A battery pack lies in a rigid cradle under a robot's deck, with a 5.5 mm gap between the pack's top and the deck. Something must fill that gap, stop the pack from rattling and take up differences between packs.

Datum: the centre of the deck's underside. The pack's top is flat over x ±18 and y ±32. The deck has an open insert hole, 4.2 mm across, at x 13, y 10, so stay within x ±10. The pack weighs 1.5 N. The piece must stay on the deck when the battery is taken out. Dry rooms up to 40 °C; 100 a year.

Packs vary in height, so the filler has to be springy: foam, 8 mm thick when free, squeezed by 2.5 mm, or 31%. It still presses if a pack is 1 mm low.

The pad is 16 x 56 mm. That keeps it 2.9 mm clear of the insert hole and wholly on the flat of the pack. Its length spreads the force along the cells, so the pack does not rock end to end.

The area is about 890 mm². A foam that gives 10 kPa at this squeeze presses with 9 N, six times the pack's weight; the grade is to be chosen by a test.

Self-adhesive sheet keeps the pad on the deck when the pack comes out. The outline, with 3 mm corners, is cut straight from the sheet by laser, without a die and without any bending.

The part in CadQuery (millimetres):

```python
"""Battery pad, at its free thickness. z = 0 is the face toward the pack; the face at z = 8 sticks to the deck's underside."""

import cadquery as cq

SHEET_CORNER = 3
PAD_W = 16
PAD_L = 56
PAD_T = 8

result = (
    cq.Workplane("XY")
    .rect(PAD_W, PAD_L)
    .extrude(PAD_T)
    .edges("|Z")
    .fillet(SHEET_CORNER)
)
```
